Two light-beam sensors face each other along an upright polished tube, 10 mm in diameter. Each needs an arm, and one design should do for both.

From the tube's axis, the middle between the sensor's two fixing holes is 94.5 mm out. The holes are 15.2 mm apart, in line with the arm, and take M2.5 × 14 screws through a case 11.5 mm thick. The sensor weighs 20 g and looks along the tube.

A technician must be able to shift the arm along the tube and swing it with one tool, then fix it so that it stays. The beam is set to a few tenths of a millimetre, so a 1 N touch at the sensor shouldn't bend the arm more than 0.1 mm sideways. The tube mustn't be marked. Indoors, clean room, 600 a year.

Height and swing must both come free with one screw, so the arm ends in a split clamp round the tube. Arm and clamp are one piece of 6061, milled from bar; a separate cap would add a part and a second screw.

The bore is 10.03 mm, close enough to grip all round without marking the tube, and chamfered at both ends. A 0.8 mm slit opens it at the back. An M3 screw crosses the slit 9 mm behind the axis, through a clear hole in one half and into a thread in the other. The clamp is 15 mm high, which leaves 2.5 mm of metal beside the bore.

The arm is 16 mm wide and 3 mm thick. Over the 83 mm from clamp to sensor, 1 N bends it 0.08 mm. The thickness also gives the sensor's screws their thread: after the case, 2.5 mm of each is left to engage.

CAD program (build123d, mm):

```python
"""Sensor arm. The tube's axis is X; the arm points along +Y."""

from build123d import *

clear = {2: 2.2, 2.5: 2.9, 3: 3.4, 4: 4.5, 6: 6.6}
lead_in = 0.4
tube_bore = 10.03
arm_w, arm_t, arm_l, beam_reach = 16, 3, 105, 94.5
clamp_back, clamp_front, clamp_h, slit_w, clamp_screw_y = 13, 11.5, 15, 0.8, -9
sensor_pitch = 15.2
DOWN = (Align.CENTER, Align.CENTER, Align.MAX)

along = (Align.CENTER, Align.MIN, Align.CENTER)
with BuildPart() as arm:
    with Locations((0, -clamp_back, 0)):
        Box(arm_w, clamp_back + clamp_front, clamp_h, align=along)
    Box(arm_w, arm_l, arm_t, align=along)
    with Locations(*[Plane((s * arm_w / 2, 0, 0), z_dir=(s, 0, 0)) for s in (-1, 1)]):
        CounterSinkHole(tube_bore / 2, tube_bore / 2 + lead_in, arm_w, 90)
    with Locations((0, -clamp_back, 0)):
        Box(arm_w, clamp_back, slit_w, align=along, mode=Mode.SUBTRACT)
    with Locations((0, clamp_screw_y, 0)):
        Hole(3 / 2, clamp_h)
        Cylinder(clear[3] / 2, clamp_h, align=DOWN, mode=Mode.SUBTRACT)
    with Locations((0, beam_reach, 0)), GridLocations(0, sensor_pitch, 1, 2):
        Hole(2.5 / 2, arm_t)

result = arm.part
```
